- Connects one end of a contactor's 220 V coil to cable terminals at two corners, so the fitter can use either. Current: an estimated 0.1 A.
- Datum: centre of the base's top face; y points to this end of the contactor, z up.
- Base: posts with M3 threads at x = ±20.2, y = 25.2. The coil's ring lug goes under one of these screws.
- Moving carrier: 14.5 mm wide at x = 0, its outer face at y = 27.2.
- Housing above: leaves a recess 1.7 mm high, which ends at y = 31.7 between the posts and opens outward at both corners.
- Terminals: M4 screws for 0.75 to 2.5 mm², seated at x = ±28.9, y = 38, z = -0.6, leaning outward by 25°.
- Each cable clamp hooks past a long edge of its terminal, 4.95 mm from the screw's axis.
- Both ends of the coil need one: 100,000 a year.

The link between the corners has to squeeze past a moving part. Between carrier and recess end there are 4.5 mm, so the strip there is 3.2 mm wide, from y = 28.2 to 31.4. That leaves 1 mm to the carrier and 0.3 mm to the housing. Its 3.2 × 1.5 = 4.8 mm² is ample for the coil's current.

At each end a 6.6 mm wide foot takes the M3 screw and runs out to the terminal. Two screws, 40.4 mm apart, keep the bar from turning when a cable is tightened. The 1.5 mm sheet leaves 0.2 mm under the housing.

The terminals are 8 mm wide, inside the clamps' hooks, and bent down by 25° to lie square to their screws. Collars drawn downward give 3 mm of M4 thread, twice the sheet's thickness.

The bar is symmetrical, so the same piece turned round serves the coil's other end. Brass is stamped, tapped and tinned in strip form.

The part in build123d (millimetres):

```python
"""Coil bar. Joins one end of the coil to a terminal at each corner."""

from math import cos, radians, sin
from build123d import *

DRAFT = 1
CUT = Mode.SUBTRACT
SIDES = (-1, 1)
PLATE_W = 8
PLATE_T = 1.5
AUX_Y = 38
KNEE_X, TILT, SCREW_REACH = 24.2, 25, 4.8  # the corner terminals lean outward, so that a driver gets past them to the contactor's other terminals, 25 mm below
BAR_Y, BAR_SCREW = (28.2, 31.4), (20.2, 25.2)


def pm(half, middle=0):
    return middle - half, middle + half


def drafted(outline, span, axis="z", mode=Mode.ADD, draft=DRAFT):
    """Extrudes an outline along an axis from span[0] to span[1], narrowing by the draft."""
    plane, way = {"x": (Plane.YZ, 1), "y": (Plane.XZ, -1), "z": (Plane.XY, 1)}[axis]
    start, end = (way * s for s in span)
    face = outline.faces()[0]
    solid = Solid.extrude_taper(face, (0, 0, abs(end - start)), draft) if draft else Solid.extrude(face, (0, 0, abs(end - start)))
    return add(plane * Pos(0, 0, start) * (solid if end > start else solid.mirror(Plane.XY)), mode=mode)


def block(x, y, z, axis="z", r=0, mode=Mode.ADD, draft=DRAFT):
    """A drafted block between limits; it is widest at the first limit on its axis."""
    span, u, v = {"x": (x, y, z), "y": (y, x, z), "z": (z, x, y)}[axis]
    return prism([(u[0], v[0]), (u[1], v[0]), (u[1], v[1]), (u[0], v[1])], span, axis, r, mode, draft)


def box(x, y, z, axis="z", r=0, mode=Mode.ADD):
    return block(x, y, z, axis, r, mode, draft=0)


def prism(points, span, axis="z", r=0, mode=Mode.ADD, draft=DRAFT):
    anticlockwise = sum(a[0] * b[1] - a[1] * b[0] for a, b in zip(points, points[1:] + points[:1])) > 0
    with BuildSketch() as outline:
        Polygon(*(points if anticlockwise else points[::-1]), align=None)
        if r:
            fillet(outline.vertices(), r)
    return drafted(outline.sketch, span, axis, mode, draft)


def boss(at, d, span, axis="z", mode=Mode.ADD, draft=DRAFT):
    with BuildSketch() as outline:
        with Locations(at):
            Circle(d / 2)
    return drafted(outline.sketch, span, axis, mode, draft)


def bore(at, d, span, axis="z"):
    return boss(at, d, span, axis, CUT, draft=0)


def bent(middle, t, r, span, axis="x"):
    """A strip of thickness t along a middle line, with bends of inside radius r."""
    with BuildSketch() as section:
        with BuildLine():
            FilletPolyline(*middle, radius=r + t / 2)
        trace(line_width=t)
    return drafted(section.sketch, span, axis, draft=0)


def collar(at, faces=(PLATE_T, 0), d=4, axis="z", rise=1):
    """A tapped collar, drawn from a plate's first face to `rise` thicknesses beyond its second."""
    first, second = faces
    rim = second + rise * (second - first)
    boss(at, d + abs(second - first), (second, rim), axis, draft=0)
    bore(at, d, (first, rim), axis)


def leaning(side=1):
    """The top of a corner terminal at its screw, seen from the middle of its row at the plate's underside."""
    return Pos(side * KNEE_X, 0, PLATE_T / 2) * Rot(0, side * TILT, 0) * Pos(side * SCREW_REACH, 0, PLATE_T / 2)


def corner_terminal(side=1):
    length, angle = SCREW_REACH + 4.2, radians(TILT)
    middle = [(KNEE_X - 3, 0), (KNEE_X, 0), (KNEE_X + length * cos(angle), -length * sin(angle))]
    bent([(side * x, z + PLATE_T / 2) for x, z in middle], PLATE_T, 1.2, pm(PLATE_W / 2), "y")
    with Locations(leaning(side)):
        collar((0, 0), (0, -PLATE_T))


x, y = BAR_SCREW
with BuildPart() as bar:
    box(pm(x), BAR_Y, (0, PLATE_T))
    for s in SIDES:
        box(pm(3.3, s * x), (y - 3.3, AUX_Y + PLATE_W / 2), (0, PLATE_T), r=1.5)
        bore((s * x, y), 3.2, (0, PLATE_T))
        with Locations((0, AUX_Y)):
            corner_terminal(s)

result = bar.part
```
